- A long wall of a welding table's body; 300 a year.
- Datum: the underside of the 25 mm work plate, 4000 long, that rests on this wall and is joined to it for good. Leg seats lie 175 below the datum, flush with the wall's lower edge.
- End walls 25 thick butt on its inner face, their outer faces flush with its ends. The joints must hold with all outer faces left flat.
- Clamping bolts grip 25 mm of plate in 28 mm holes, 25 and 125 below the datum, at 50 pitch from 50 in. They pull on the back edge of the hole.
- An oval badge, 72 x 38 x 1, sits at mid-length between the rows. Squares must clamp flat over it.
- Load: half of 10,500 kg, spread along the wall, with supports up to 1,400 apart.

As a beam the wall carries 12.88 N/mm over 1,400, which is 3.16 kNm. Taken alone, 175 deep and less two holes, it sees about 41 MPa. S355 is ample, and it welds well.

It is plasma cut oversize and bevelled, then milled and drilled once it is part of the welded body. The outer top edge keeps a groove 6 deep under the finished face, so sound weld remains after milling. The upper corners are bevelled too, where that seam turns onto the ends.

There are 158 bores, chamfered 3 at the back for the bolts and 2 at the mouth. The badge's recess is 1.4 deep with 0.3 of play all round, which leaves 0.4 for glue and for keeping the badge below the face. An engraved line runs between the rows and stops 150 short of the middle and the ends. The upright corners are R6.

CAD program (FreeCAD, mm):

```python
"""Side plate."""

import FreeCAD as App
import Part
from FreeCAD import Vector

LENGTH = 4000
DEPTH = 200
PLATE = 25  # top and walls, the grip of a clamping bolt
WALL_H = DEPTH - PLATE
CORNER_R = 6
LOWER_CHAMFER = 1
BEVEL = 6  # 45 degree weld grooves of the outer seams, as deep as this under the finished faces
BORE = 28
GRID = 100
SIDE_PITCH = 50
MOUTH = 2
BACK_CHAMFER = 3  # the clamping bolt's balls bear on it
LINE_W = 1.5  # engraved lines, midway between the rows of bores
LINE_DEPTH = LINE_W / 2  # a vee of 90 degrees
LINE_MARGIN = 150  # a wall's line stops this short of the corners and of the badge's middle
WALL_MID = DEPTH / 2  # height of the line and the badge, with a row of bores to each side
BADGE_L = 72
BADGE_H = 38
BADGE_PLAY = 0.3
BADGE_RECESS = 1.4


def stations(length, pitch):
    """Places one pitch apart about the middle, the outer ones a pitch in from the ends."""
    return [-length / 2 + pitch * i for i in range(1, length // pitch)]


BORE_ROWS = (WALL_MID - GRID / 2, WALL_MID + GRID / 2)
SIDE_LINES = [(-LENGTH / 2 + LINE_MARGIN, -LINE_MARGIN), (LINE_MARGIN, LENGTH / 2 - LINE_MARGIN)]
VEE = [(-LINE_W / 2, 0), (0, -LINE_DEPTH), (LINE_W / 2, 0)]


def bore_shape():
    """A bore with both its chamfers; z = 0 is the plate's inner face."""
    r = BORE / 2
    points = [(0, 0), (r + BACK_CHAMFER, 0), (r, BACK_CHAMFER), (r, PLATE - MOUTH),
              (r + MOUTH, PLATE), (0, PLATE), (0, 0)]
    profile = Part.Face(Part.makePolygon([Vector(x, 0, z) for x, z in points]))
    return profile.revolve(Vector(0, 0, 0), Vector(0, 0, 1), 360)


def wall(length, lines):
    """A wall lying flat, outer face up, with its lower edge on the x axis."""
    bore = bore_shape()
    plate = Part.makeBox(length, WALL_H, PLATE, Vector(-length / 2, 0, 0))
    # A side is bevelled where the top's seam runs round the corners
    seam = [e for e in plate.Edges
            if abs(e.CenterOfMass.y - WALL_H) < 1e-3 and e.CenterOfMass.z > 1e-3]
    plate = plate.makeChamfer(BEVEL, seam)
    lower = [e for e in plate.Edges
             if abs(e.CenterOfMass.y) < 1e-3 and abs(e.CenterOfMass.z - PLATE) < 1e-3]
    plate = plate.makeChamfer(LOWER_CHAMFER, lower)
    for start, end in lines:
        points = [Vector(start, WALL_MID + y, PLATE + z) for y, z in VEE]
        vee = Part.Face(Part.makePolygon(points + points[:1]))
        plate = plate.cut(vee.extrude(Vector(end - start, 0, 0)))
    return plate.cut([bore.translated(Vector(x, y, 0))
                      for x in stations(length, SIDE_PITCH) for y in BORE_ROWS])


blank = wall(LENGTH, SIDE_LINES)

# the body's rounded corners
body = Part.makeBox(LENGTH, WALL_H, 2 * PLATE, Vector(-LENGTH / 2, 0, -PLATE))
body = body.makeFillet(CORNER_R, [e for e in body.Edges
                                  if abs(e.CenterOfMass.y - WALL_H / 2) < 1e-3])
side = blank.common(body)

ellipse = Part.Ellipse(Vector(0, WALL_MID, PLATE), BADGE_L / 2 + BADGE_PLAY, BADGE_H / 2 + BADGE_PLAY)
badge = Part.Face(Part.Wire(ellipse.toShape()))
side = side.cut(badge.extrude(Vector(0, 0, -BADGE_RECESS)))

result = side
Part.show(result)
```
